- Covers the elbow of a robot's fixed arm, where two round sleeves meet. It is styling: a steel tube inside carries all load, and the cover sees only knocks and cleaning.
- Datum: the elbow's centre, where the sleeves' axes cross at 126.7°.
- Forearm sleeve: 44 mm outside diameter, ending 28 mm from the centre.
- Upper-arm sleeve: 54 mm outside diameter, ending 25 mm from the centre.
- Both sleeves are to be bonded to the cover.
- The inner tube is 25 mm thick, with bends of 50 mm radius. It is already bent when the cover is threaded over it.
- The body's skin leaves room for a radius of 60 mm.
- 300 a year, for two arms on each robot; painted blue.

Two sleeves of different size at an odd angle are easiest to join with a sphere, which looks right from every side and needs no mitred ends. At 82 mm diameter it is clearly thicker than the 54 mm sleeve, and both sleeve ends lie inside its wall.

The openings are 44.4 and 54.4 mm, which leaves 0.2 mm of glue all round. Between them about 37 mm of shell remains on the short side, so the ball stays stiff. Either opening passes the bent 25 mm tube.

A closed hollow ball suits rotomoulding: PA6, 3 mm thick, without a seam to glue. Hole saws in a jig then open it at the right angle. PA6 takes knocks without cracking, and is painted at the end.

The part in FreeCAD (millimetres):

```python
"""Elbow ball. The forearm leaves along z."""

import math
import FreeCAD as App
import Part
from FreeCAD import Vector


def sin(angle):
    return math.sin(math.radians(angle))


def cos(angle):
    return math.cos(math.radians(angle))


BOND = 0.2  # glue line
SHOULDER_Z = 904
ELBOW_Y = -76
ELBOW_Z = 802
ELBOW_R = 41
BALL_WALL = 3
UPPER_D = 54
FORE_D = 44
UPPER_ANGLE = math.degrees(math.atan2(-ELBOW_Y, SHOULDER_Z - ELBOW_Z))  # forward of plumb
ELBOW_UP = Vector(0, cos(UPPER_ANGLE), -sin(UPPER_ANGLE))  # toward the shoulder, in the elbow ball

shell = Part.makeSphere(ELBOW_R)
shell = shell.cut(Part.makeSphere(ELBOW_R - BALL_WALL))
shell = shell.cut(Part.makeCylinder(FORE_D / 2 + BOND, ELBOW_R + 1))
shell = shell.cut(Part.makeCylinder(UPPER_D / 2 + BOND, ELBOW_R + 1, Vector(0, 0, 0), ELBOW_UP))

result = shell
Part.show(result)
```
